The deck is the top cover of an outdoor patrol robot. It keeps rain off the electronics, and slides up the mast for service. Measure x rearward from the mast's axis, z from the flat top.

- Side panels: their top edges fall in a straight line from z −22.5 at x −79 to z −72 at x 487, 222 mm either side of the middle, with a soft seal along them.
- In front, the nose passes underneath with its top at z −8, about 382 mm wide, sealed with foam.
- Behind, the tail cover lies below the deck's rim, with its top at z −72 at x 487. It isn't sealed, and drains; ahead of it a baffle keeps the rain out, with a foam seal that bears on the deck's inside at x 416 to 426.
- An 80 mm mast passes through and must not load the deck; its collar seals on a ring of 98 to 113 mm diameter.
- Flush antenna lid, 63 mm across, at x 105.
- Two lamps at x 304, y ±78, each with four M4 screws at (±27, ±55) that go on into the frame, and a plugged lead at its centre. Under each lamp an 8 mm pad fills the gap between frame and deck.
- 150 a year; no panel-sized injection mould.

With no injection mould allowed, a cover this large is vacuum formed, here from ABS with a 3 mm wall, then routed, drilled and painted.

The whole rim lies in one plane that falls 5° to the rear, so it follows the side panels and the piece can be formed and trimmed flat on that plane. Above the rim a short lip leans in by 2°, at the rear by 4°, and the sides then slope strongly inward, so it releases from its tool. Outer edges are rounded by 7 mm, which keeps the sheet from thinning at sharp corners.

The front is cut away up to z −6, which leaves 2 mm over the nose for the squeezed foam. The mast hole is 96 mm: 8 mm free all round, yet inside the collar's seal. The lid's hole is 64 mm. The lamps' own screws hold the deck, through 4.5 mm holes, so it needs no other fixings on top. A 20 mm hole under each lamp passes its plug.

The part in FreeCAD (millimetres):

```python
"""Deck.

x runs to the tail, y to the robot's right, z up. The origin is on the ground under the front axle:
the mast's axis is at x = 141, and the flat top at z = 535.
"""

import math
import FreeCAD as App
import Part
from FreeCAD import Vector

MAST_X = 141
WALL = 3  # formed ABS
SEAM = 0.5  # between neighbouring shells
FLANK_Y = 198
SHIELD_Y = 222
LAP_Y = FLANK_Y - WALL - SEAM  # nose and tail slip in behind the side panels
DECK_Z = 535
TAIL_X = 628
DECK_FRONT_X, DECK_REAR_X = 62, 597
DECK_SEAM_Z, DECK_FALL, DECK_LIP = 513, 5, 8  # the seam at the deck's front, its slope in degrees, and its drop under the crease
DECK_HALF = (190, 175)  # half the flat top, front and rear
NOSE_Z = 527
LAMP_X = 445
LAMP_Y = 78
LAMP_HOLES = [(x, y) for x in (-27, 27) for y in (-55, 55)]
LID_X = 246
LID_HOLE = 64
LAMP_LEAD = 20
MAST_HOLE = 96
FOAM_SET = 2
CLEAR = {2.5: 2.9, 3: 3.4, 4: 4.5, 5: 5.5, 6: 6.6, 8: 9}  # clearance holes
SIDES = (-1, 1)  # left, right


def rectangle(x0, x1, y0, y1, z):
    return [Vector(x0, y0, z), Vector(x1, y0, z), Vector(x1, y1, z), Vector(x0, y1, z)]


def bores(places, d, depth):
    """Holes that start at each place and run down its z axis."""
    return [Part.makeCylinder(d / 2, depth, Vector(x, y, z - depth)) for x, y, z in places]


DECK_PLANE = App.Placement(Vector(DECK_FRONT_X, 0, DECK_SEAM_Z), App.Rotation(Vector(0, 1, 0), DECK_FALL))
DECK_LONG = (TAIL_X - DECK_FRONT_X) / math.cos(math.radians(DECK_FALL))


def deck_body(inset):
    rim = rectangle(inset, DECK_LONG - inset, inset - SHIELD_Y, SHIELD_Y - inset, -6)
    crease = rectangle(0.5 + 0.9 * inset, DECK_LONG - 1 - inset, 0.5 - SHIELD_Y + inset, SHIELD_Y - 0.5 - inset, DECK_LIP - 0.5 * inset)
    front, rear = DECK_FRONT_X + 5 + 0.74 * inset, DECK_REAR_X - 0.6 * inset
    halves = DECK_HALF[0] - 0.2 * inset, DECK_HALF[1] - 0.5 * inset
    top = [(front, -halves[0]), (rear, -halves[1]), (rear, halves[1]), (front, halves[0])]
    sections = [
        [DECK_PLANE.multVec(p) for p in rim],
        [DECK_PLANE.multVec(p) for p in crease],
        [Vector(x, y, DECK_Z - inset) for x, y in top],
    ]
    body = Part.makeLoft([Part.makePolygon(points + points[:1]) for points in sections], True, True)
    to_local = DECK_PLANE.inverse()
    edges = [e for e in body.Edges if to_local.multVec(e.CenterOfMass).z > 0]
    return body.makeFillet(7 - inset, edges)


LAMPS = [(LAMP_X, side * LAMP_Y, DECK_Z) for side in SIDES]
LAMP_SCREWS = [(LAMP_X + x, side * LAMP_Y + y) for side in SIDES for x, y in LAMP_HOLES]
DECK_NOTCH_Z = NOSE_Z + FOAM_SET
# where the nose passes under the deck's front
DECK_NOTCH = Part.makeBox(44, 2 * (LAP_Y - 1), 30, Vector(DECK_FRONT_X - 30, -LAP_Y + 1, DECK_NOTCH_Z - 30))

deck = deck_body(0).cut(deck_body(WALL))

# everything under the seam
below = Part.makeBox(DECK_LONG + 200, 2 * SHIELD_Y + 100, 50, Vector(-100, -SHIELD_Y - 50, -50))
below.Placement = DECK_PLANE.multiply(below.Placement)
deck = deck.cut(below)

deck = deck.cut(DECK_NOTCH)
holes = bores([(MAST_X, 0, DECK_Z)], MAST_HOLE, 10)  # under the collar
holes += bores([(LID_X, 0, DECK_Z)], LID_HOLE, 10)
holes += bores([(x, y, DECK_Z) for x, y in LAMP_SCREWS], CLEAR[4], 10)
holes += bores(LAMPS, LAMP_LEAD, 10)  # lamp leads
deck = deck.cut(holes)

result = deck
Part.show(result)
```
